This right-handed propeller drives a small underwater vehicle: clockwise from astern when going ahead, and often reversed. It should give 44 N at standstill at about 5,200 rpm, on 0.5 N m, and survive 88 N and 0.9 N m.

It sits on a 16 mm hub face, centred by a 6.96 mm stub 5 mm high. An M4 screw goes into the stub, and two 2.5 mm pins, 11.4 mm apart and 3.5 mm high, turn it. The duct round it starts level with the hub face and has a 67 mm bore, 24 mm long; a knock, location error and bearing play may together use 0.95 mm of the gap. Expect fresh and salt water. The yearly quantity is 500.

At 500 a year a mould or casting die is hard to pay for, so I cut the propeller from 6061-T6 bar about its own seat, which keeps it true and balanced, and anodise it.

A 64 mm diameter leaves 1.5 mm at the tips. For 44 N the jet runs at √(44 / (1000 × 0.00322)) = 3.7 m/s. A 49 mm pitch at 5,200 rpm advances 4.2 m/s, enough to drive it. Four blades share the load.

Each has a cambered section with a round nose and a 0.3 mm trailing edge. This favours running ahead; thrust astern will be lower. Blades thicken toward the boss, where bending is greatest.

The boss is 16 mm across and 15 mm long, rounds in to 12 mm over its last 3 mm, and the M4 head is sunk into it. The bore is deeper than the stub, so the screw clamps the boss on the hub's face. Holes of 2.7 mm take the drive pins.

CAD program (CadQuery, mm):

```python
"""Propeller CW. Right-handed: going ahead it turns clockwise, seen from astern. Cut from bar about its own seat, so it runs true and in balance."""

from math import atan2, degrees
import cadquery as cq

M4_CLEAR = 4.5
M4_SPOT = 8
LEAD_IN = 0.5
BREAK = 0.3
DUCT_D = 70
DUCT_WALL = 1.5
DUCT_BORE = DUCT_D - 2 * DUCT_WALL
HUB_TOP_D = 16
STUB_D = 7
STUB_H = 5
SEAT_DRILL = 6.8
SEAT_SPARE = 1.2
PIN_R = 5.7
PIN_PROUD = 3.5
PIN_HOLE = 2.7
TIP_GAP = 1.5
PROP_D = DUCT_BORE - 2 * TIP_GAP
BLADES, PROP_PITCH, BLADE_AT, BLADE_TURN = 4, 49, 7, 70
BLADE = [(6, -3.2, 3.2, 5), (10.5, -5.6, 5.6, 3.3), (15, -8, 8, 2.5), (19.5, -10.4, 10.4, 2.1), (24, -12.3, 12.7, 1.8), (28.5, -11.7, 13.6, 1.5), (33.5, -5, 9, 1.2)]
FOIL, SUCTION_SHARE, TRAILING_T = [(0.02, 0.28), (0.08, 0.56), (0.2, 0.86), (0.4, 1), (0.6, 0.9), (0.8, 0.55), (1, 0)], 0.75, 0.3
PROP_BOSS_STRAIGHT, PROP_BOSS_L, PROP_TAIL_D, PROP_SCREW_SEAT = 12, 15, 12, 9.5  # a locked screw clamps the boss, and two pins key it in both directions

DRIVE_PINS = [(-PIN_R, 0), (PIN_R, 0)]


def blade_height(angle):
    """The blade's leading and trailing edge lie on a true right-handed screw."""
    return BLADE_AT + PROP_PITCH * angle / 360


def foil_wire(distance, leading, trailing, thick):
    """A cambered section, from the trailing edge along the pressure side, round the nose and back along the suction side."""
    nose, tail = [cq.Vector(y, blade_height(degrees(atan2(y, distance)))) for y in (leading, trailing)]

    def side(share, way):
        return [nose + (tail - nose) * along + cq.Vector(0, way * (share * full * (thick - TRAILING_T) + TRAILING_T / 2 * min(1, 3 * along + full))) for along, full in FOIL]

    points = [*side(1 - SUCTION_SHARE, 1)[::-1], nose, *side(SUCTION_SHARE, -1)]
    return (
        cq.Workplane("YZ", origin=(distance, 0, 0))
        .spline(points, parameters=[float(i) for i in range(len(points))])
        .close()
        .val()
    )


def blade():
    loft = cq.Solid.makeLoft([foil_wire(*station) for station in BLADE])
    envelope = cq.Workplane("XY").circle(PROP_D / 2).extrude(PROP_BOSS_L)
    return cq.Workplane(obj=loft).intersect(envelope)


one = blade()
propeller = (
    cq.Workplane("XZ")
    .moveTo(0, 0)
    .lineTo(HUB_TOP_D / 2, 0)
    .lineTo(HUB_TOP_D / 2, PROP_BOSS_STRAIGHT)
    .tangentArcPoint((PROP_TAIL_D / 2, PROP_BOSS_L), relative=False)
    .lineTo(0, PROP_BOSS_L)
    .close()
    .revolve(360, (0, 0), (0, 1))
)
for i in range(BLADES):
    propeller = propeller.union(one.rotate((0, 0, 0), (0, 0, 1), BLADE_TURN + i * 360 / BLADES))

propeller = (
    propeller.faces(">Z")
    .workplane(origin=(0, 0, PROP_BOSS_L))
    .cboreHole(M4_CLEAR, M4_SPOT, PROP_BOSS_L - PROP_SCREW_SEAT)
)

seat = (
    cq.Workplane("XZ")
    .polyline([(0, 0), (STUB_D / 2 + BREAK, 0), (STUB_D / 2, BREAK), (STUB_D / 2, STUB_H + LEAD_IN),
               (SEAT_DRILL / 2, STUB_H + LEAD_IN), (SEAT_DRILL / 2, STUB_H + SEAT_SPARE), (0, STUB_H + SEAT_SPARE)])
    .close()
    .revolve(360, (0, 0), (0, 1))
)
pin_holes = cq.Workplane("XY").pushPoints(DRIVE_PINS).circle(PIN_HOLE / 2).extrude(PIN_PROUD + LEAD_IN)

result = propeller.cut(seat).cut(pin_holes)
```
